This lever pulls a drive tray into its shelf and pushes it out. From the middle of the tray's front face (x right, y back, z up), it turns on a 2.8 mm pin at x 30.1, y -14.8, in a lug 12.2 high with 3.75 radius. Shut, it pulls with 60 N on a shelf edge at y -19, beyond x 40.3, z -8.5 to 0.5. The shelf's face is at y -21; opening must push the tray out 6. A lamp post ends at y -17.6, x -35.1 to -31.4, with lights at x -33.8, z 0.7 and 3.7. Inside, a latch 12 high turns at x -20.7, y -11, and its 3.2 spring runs from x -16.9 to -7.9 at y -2.9. A fingertip must get behind the latch's tab, whose right end is at x -10.1. Round the pin, a spring of 0.6 wire, 5 across, swings the lever open; its leg, at y -17, z -1.7, reaches x 14.1 and bears on the lever's front wall from inside. Labels of 36.6 x 5.3 and 50.5 x 5 go on top and bottom. Trays sit at 17.8 pitch. Air passes through; hands may apply 30 N. V-0 plastic, 200,000 yearly.

The handle is a V-0 polycarbonate moulding 17 mm high, hollowed from the back. Its room is 12.9 high at the mouth and narrows forward with the draft. It still clears the lug by 0.15 a side, and leaves cheeks about 2 thick.

The claw reaches x 42.4, 2.1 past the shelf wall. With 60 N at 11.4 from the pin, a thumb 62 away needs 11 N. A 30 N push on a jammed tray puts 163 N on the claw, about 31 MPa at its root. On opening to 70°, a heel swings out and pushes the tray 6.9 off the shelf's face, while the claw folds inside the tray's width.

A notch beside the tab, with the upper cheek cut back, admits the fingertip. The grille is as high as the room, for air. Two 1.7 holes show the lights. One slide forms room and grille; another, from the notch, forms a vent and the peg for the latch's spring.

The part in CadQuery (millimetres):

```python
"""Handle."""

import cadquery as cq
from math import cos, radians, sin, tan

DRAFT, CORE_DRAFT = 1, 0.6
HEIGHT = 17
TOP = HEIGHT / 2
RAIL_OUT = 39.6
PIVOT = (30.1, -14.8)
LUG_R = 3.75
POST_Y = -17.6
PIPE_ZS = (0.7, 3.7)
PIPE_NOSE_X = -33.8
COIL_WIRE = 0.6
COIL_R = 2.2
LEG_Y = PIVOT[1] - COIL_R - COIL_WIRE / 2
BACK_Y, FRONT_Y, NOTCH_FLOOR, OPENING = -0.7, -22.5, -8, 70
HANDLE = [(-37.7, BACK_Y), (-38.5, -3.8), (-38.5, -7.5), (-38, -19.1), (-26.4, -20.8), (-10.8, -21.9), (-10.2, NOTCH_FLOOR),
          (-1.6, NOTCH_FLOOR), (9.1, FRONT_Y), (32.8, FRONT_Y), (38.8, -19.1), (38.8, -4.5), (33.2, -2.3), (33.2, BACK_Y)]
HEEL, HEEL_HALF = [(27.7, -21.5), (31.7, -26.5), (35.1, -26.5), (32, -21.5)], 6.5
CLAW, CLAW_H = [(38, -19), (42.5, -19), (42.3, -17.6), (40.5, -16.1), (38, -15.1)], 8
CLAW_BEVEL = [(41.3, 0), (42.9, -5), (44, -5), (45, 0)]  # on the tip's upper corner
STEP_Y, STEP_Z = -18.6, -6.1
STEP_FRONT = [(-25.4, STEP_Y), (-27.6, -24), (-6, -24), (-6, STEP_Y)]
STEP_SIDE = [(-15.983, -24), (-6, -24), (-6, NOTCH_FLOOR - 0.2), (-13.4, NOTCH_FLOOR - 0.2)]
GROOVES, GROOVE_W, GROOVE_DEPTH = ((-1.8, -11.5), (-18.1, -21.7)), 3, 0.7
PANEL, PANEL_AT, RECESS = (20, 7), (17, -14.5), 0.15
ROOM_HALF, ROOM_FLOOR, ROOM_FRONT = 6.45, NOTCH_FLOOR + 1.3, PIVOT[1] - LUG_R - 0.75
ROOM_LEFT = [(-36.6, 1), (-36.4, POST_Y - 0.03), (-31, POST_Y - 0.03), (-25.4, STEP_Y - 0.5), (-16.6, STEP_Y - 0.5), (-14.6, ROOM_FLOOR)]
ROOM_RIGHT = [(-0.8, ROOM_FLOOR), (7.4, LEG_Y), (22, LEG_Y), (24, ROOM_FRONT), (31.8, ROOM_FRONT)]
GRILLE, FLOOR_VENT_X = ((-36, -24), (-6.2, 4.3), (5.5, 15.4), (16.6, 26.6)), -13.2  # as high as the room
LAMP_D, BEZEL_X, BEZEL_Z = 1.7, -32, -1
LATCH_AT = (-20.7, -11)
ARM_X1 = -16.9
SPRING_Y = -2.9
SPRING_L = 9
SPRING_SEAT = ARM_X1 + SPRING_L
PEG_D, PEG_L = 2.1, 1.4
RIVET_D = 2.8
FLARE_D = 3.4
FLARE_L = 0.5
RIVET_SEAT = RIVET_D + 0.15
LABEL_Y = -4.5
TOP_LABEL, TOP_LABEL_X = (36.6, 5.3, 0.7), 3.3
BOTTOM_LABEL, BOTTOM_LABEL_X = (50.5, 5, 1.8), 0.8


def flared(x0, x1, z0, z1, y0, y1, angle):
    """A block with the given x and z at y0, whose walls spread by angle towards y1."""
    spread = 2 * abs(y1 - y0) * tan(radians(angle))
    return (
        cq.Workplane("XZ", origin=((x0 + x1) / 2, y1, (z0 + z1) / 2))
        .rect(x1 - x0 + spread, z1 - z0 + spread)
        .extrude(y1 - y0, taper=angle)
    )


def pocket(x0, x1, y0, y1, z, depth):
    """A block between two x and two y, reaching depth to both sides of z."""
    return cq.Workplane("XY", origin=((x0 + x1) / 2, (y0 + y1) / 2, z)).box(abs(x1 - x0), abs(y1 - y0), 2 * depth)


def handle_step():
    """The cut-back of the upper cheek, where a fingertip reaches behind the tab."""
    front, side = [
        cq.Workplane("XY", origin=(0, 0, STEP_Z + HEIGHT))
        .polyline(points)
        .close()
        .offset2D(HEIGHT * tan(radians(DRAFT)), "intersection")
        .extrude(-HEIGHT, taper=DRAFT)
        for points in (STEP_FRONT, STEP_SIDE)
    ]
    return front.union(side)


def handle_core():
    """The room inside the handle, open to the back, with its grille and lamp windows."""
    px, py = PIVOT
    swing = radians(OPENING)
    # Shut, the handle bears on the lamp post; open, on the lug's flank
    stop = [(px + x, py + (x * cos(swing) - LUG_R) / sin(swing)) for x in (LUG_R + 0.6, LUG_R + 4.6)]
    rib = [(SPRING_SEAT + x, y) for x, y in ((-0.05, ROOM_FLOOR), (0.05, 1), (1.3, 1), (1.5, ROOM_FLOOR))]
    core = (
        cq.Workplane("XY")
        .polyline([*ROOM_LEFT, *rib, *ROOM_RIGHT, *stop, (RAIL_OUT + 0.5, stop[1][1]), (RAIL_OUT + 1, 1)])
        .close()
        .extrude(TOP, both=True)
    )
    # The first window goes around the lamps' bezel
    x0, x1 = GRILLE[0]
    windows = [(x0, x1, -TOP, BEZEL_Z), (BEZEL_X, x1, -TOP, TOP)]
    windows += [(x0, x1, -TOP, TOP) for x0, x1 in GRILLE[1:]]
    for window in windows:
        core = core.union(flared(*window, FRONT_Y - 0.5, ROOM_FLOOR + 0.5, CORE_DRAFT))
    narrow = ROOM_HALF + FRONT_Y * tan(radians(CORE_DRAFT))
    height = (
        cq.Workplane("YZ")
        .polyline([(1, ROOM_HALF), (FRONT_Y - 0.3, narrow), (FRONT_Y - 0.3, -narrow), (1, -ROOM_HALF)])
        .close()
        .extrude(RAIL_OUT + 2, both=True)
    )
    lamps = (
        cq.Workplane("XZ", origin=(0, POST_Y, 0))
        .pushPoints([(PIPE_NOSE_X, z) for z in PIPE_ZS])
        .circle(LAMP_D / 2)
        .extrude(3)
    )
    return core.intersect(height).union(lamps)


def floor_vent():
    """The vent in the notch's floor, through which the spring's peg is moulded."""
    vent = flared(FLOOR_VENT_X, SPRING_SEAT + 0.1, STEP_Z + 0.1, -STEP_Z - 0.1, ROOM_FLOOR, NOTCH_FLOOR - 1, DRAFT)
    return vent.union(flared(SPRING_SEAT - PEG_L - 1, SPRING_SEAT, -PEG_D, PEG_D, SPRING_Y, ROOM_FLOOR - 0.5, DRAFT))


def claw_bevel():
    return cq.Workplane("XZ", origin=(0, CLAW[0][1] - 1, 0)).polyline(CLAW_BEVEL).close().extrude(-6)


hollows = [handle_step(), handle_core(), floor_vent(), claw_bevel()]
plan = cq.Sketch().polygon([*HANDLE, HANDLE[0]]).vertices().fillet(0.5)
handle = cq.Workplane("XY").placeSketch(plan).extrude(TOP, taper=DRAFT)
# The heel pushes the tray out of the shelf; the claw draws it in and holds it
heel = cq.Workplane("XY").polyline(HEEL).close().extrude(HEEL_HALF, taper=DRAFT)
claw = cq.Workplane("XY").polyline(CLAW).close().extrude(-CLAW_H, taper=DRAFT)
handle = handle.union(heel).mirror("XY", union=True).union(claw)
for hollow in hollows:
    handle = handle.cut(hollow)
peg = cq.Workplane("YZ", origin=(SPRING_SEAT + 1, SPRING_Y, 0)).circle(PEG_D / 2).extrude(-PEG_L - 1)
handle = handle.union(peg)

# Grooves, label recesses and countersunk rivet holes in both cheeks
for z, x, (length, width, _) in ((TOP, TOP_LABEL_X, TOP_LABEL), (-TOP, BOTTOM_LABEL_X, BOTTOM_LABEL)):
    for y0, y1 in GROOVES:
        handle = handle.cut(pocket(PIVOT[0] - GROOVE_W / 2, PIVOT[0] + GROOVE_W / 2, y0, y1, z, GROOVE_DEPTH))
    handle = handle.cut(pocket(x - length / 2 - 1.5, x + length / 2 + 1, LABEL_Y - width / 2 - 0.2, 0, z, RECESS))
    handle = handle.cut(cq.Workplane("XY", origin=(*PANEL_AT, z)).box(*PANEL, 2 * RECESS))
handle = handle.cut(cq.Workplane("XY").pushPoints([PIVOT, LATCH_AT]).circle(RIVET_SEAT / 2).extrude(TOP, both=True))
for at in (PIVOT, LATCH_AT):
    for side in (-1, 1):
        flare = cq.Solid.makeCone(
            FLARE_D / 2, RIVET_D / 2, FLARE_L, pnt=cq.Vector(*at, side * TOP), dir=cq.Vector(0, 0, -side)
        )
        handle = handle.cut(cq.Workplane(obj=flare))

result = handle
```
